A slip clutch protects the small gear motor that rolls a crawler's camera: a brass gear, free on the shaft, is squeezed between two of these plates and must slip at 1.1 N m. The gear's hub offers a flat face 23 mm across with a 12 mm bore on each side; the plates turn with the shaft, which is 11.97 mm across with a flat 5.2 mm from its centre. A 25 x 12.2 mm disc spring presses with 600 N near the rim of one plate, and a circlip backs the other near its bore, in clean dry gas; 300 plates are needed a year.

Two friction faces with a mean radius of 8.75 mm under 600 N give 2 × 600 × 0.00875 = 10.5 N m for a friction of 1. Slip at 1.1 N m therefore needs a friction of about 0.1, which is what greased steel on brass gives. The final value is checked on the assembled clutch.

The plate is a flat disc 0.8 mm thick, cut by laser from 316 sheet and tumbled, so that no burr scores the brass.

The outside is 24 mm. That covers the whole hub face, and the 25 mm spring, which overhangs by 0.5 mm all round, bears on the plate's edge.

The bore is 12.1 mm with a flat 5.25 mm from the centre. This is 0.05 mm looser than the shaft's flat, so the plate slides along the shaft and follows the spring, yet can't turn on it. Both plates are the same, and either side may face the gear.

The model, in build123d:

```python
"""Roll plate."""

from build123d import *

CLUTCH_T = 0.8
ROLL_PLATE = 24


def flat_bore(d, flat):
    """A bore with a flat on its +x side, flat from the axis."""
    with BuildSketch() as section:
        Circle(d / 2)
        with Locations((flat + d / 2, 0)):
            Rectangle(d, d, mode=Mode.SUBTRACT)
    extrude(section.sketch, amount=100, both=True, mode=Mode.SUBTRACT)


ROLL_FLAT = 5.2
outside = ROLL_PLATE
shaft = 12
flat = ROLL_FLAT

with BuildPart() as plate:
    Cylinder(outside / 2, CLUTCH_T, align=(Align.CENTER, Align.CENTER, Align.MIN))
    flat_bore(shaft + 0.1, flat + 0.05)

result = plate.part
```
